- Presses a microswitch near one end of a shaft's 90 degree swing, and must leave it free at 45.
- Fitters reset it by hand: push it aside, turn it, let go.
- Datum: the shaft's axis, at the plane where cam and collar mesh.
- Collar below: 72 pointed 60 degree teeth on its face, out to 7.9 mm radius, and a round neck 12.6 mm across that passes through the cam.
- Spring above: 15.5 mm outside, 1 mm wire, pressing the cam on the collar.
- Switch lever: flat, 4.4 mm wide, its middle 2.25 above the datum. It rests 10.8 mm from the axis and is fully pressed at 13.
- A second cam, turned over, works the next switch 10.3 mm further up.
- Dry, inside a box. 6,000 a year, two per valve.

Fine teeth, light load and a sliding lever point to moulded acetal, with one mould for both cams since the second is only turned over.

The round part has a 10.3 mm radius, so it passes the resting lever with 0.5 mm to spare. The nose reaches 13 mm and ends in R1. Straight flanks run down from it and meet the round part 39 degrees to each side, so a nose set near one end of the swing is well away from the lever at 45.

The underside has 72 pointed teeth that match the collar's: steps of 5 degrees, and the spring draws them home without play. The bore is 12.9 mm, a slip fit on the neck, so the cam lifts straight and turns freely.

The lobe is 4.2 mm thick and covers nearly all of the lever's width. A recess 16.1 mm across and 1.5 deep centres the spring.

The model, in CadQuery:

```python
"""Switch cam."""

import math
import cadquery as cq

PLAY = 0.1
SLIP = 0.15
SPLINES = 72
SPLINE_R = 8
SPLINE_HIGH = 0.33
COLLAR_NECK = 12.6
LOBE_BASE = 10.3
LOBE_TIP = 13
LOBE_NOSE = 1
LOBE_T = 4.5
SPRING = 15.5
SPRING_SEAT = 1.5


def face_splines(first):
    """Pointed 60 degree teeth that run toward the axis and mesh about z = 0. The spring draws them home without play."""
    profiles = []
    for r in (COLLAR_NECK / 2 - 0.3, SPLINE_R - PLAY):
        half = r * math.tan(math.pi / SPLINES)
        high = half * math.sqrt(3)
        points = [(r, 0, -high / 2), (r, 1.3 * half, 0.8 * high), (r, -1.3 * half, 0.8 * high)]
        profiles.append(cq.Wire.makePolygon([cq.Vector(*p) for p in points], close=True))
    tooth = cq.Solid.makeLoft(profiles, True)
    return (
        cq.Workplane("XY")
        .polarArray(0, first, 360, SPLINES)
        .eachpoint(lambda at: tooth.moved(at))
    )


def make_switch_cam():  # pushed off its splines against the spring, it can be turned to a new setting
    nose = LOBE_TIP - LOBE_NOSE
    slope = math.acos((LOBE_BASE - LOBE_NOSE) / nose)
    c, s = math.cos(slope), math.sin(slope)
    return (
        cq.Workplane("XY", origin=(0, 0, SPLINE_HIGH))
        .moveTo(LOBE_BASE * c, -LOBE_BASE * s)
        .lineTo(nose + LOBE_NOSE * c, -LOBE_NOSE * s)
        .threePointArc((LOBE_TIP, 0), (nose + LOBE_NOSE * c, LOBE_NOSE * s))
        .lineTo(LOBE_BASE * c, LOBE_BASE * s)
        .threePointArc((-LOBE_BASE, 0), (LOBE_BASE * c, -LOBE_BASE * s))
        .close()
        .extrude(LOBE_T - SPLINE_HIGH)
        .union(face_splines(180 / SPLINES))
        .faces(">Z")
        .workplane(origin=(0, 0, 0))
        .cboreHole(COLLAR_NECK + 2 * SLIP, SPRING + 0.6, SPRING_SEAT)
    )


result = make_switch_cam()
```
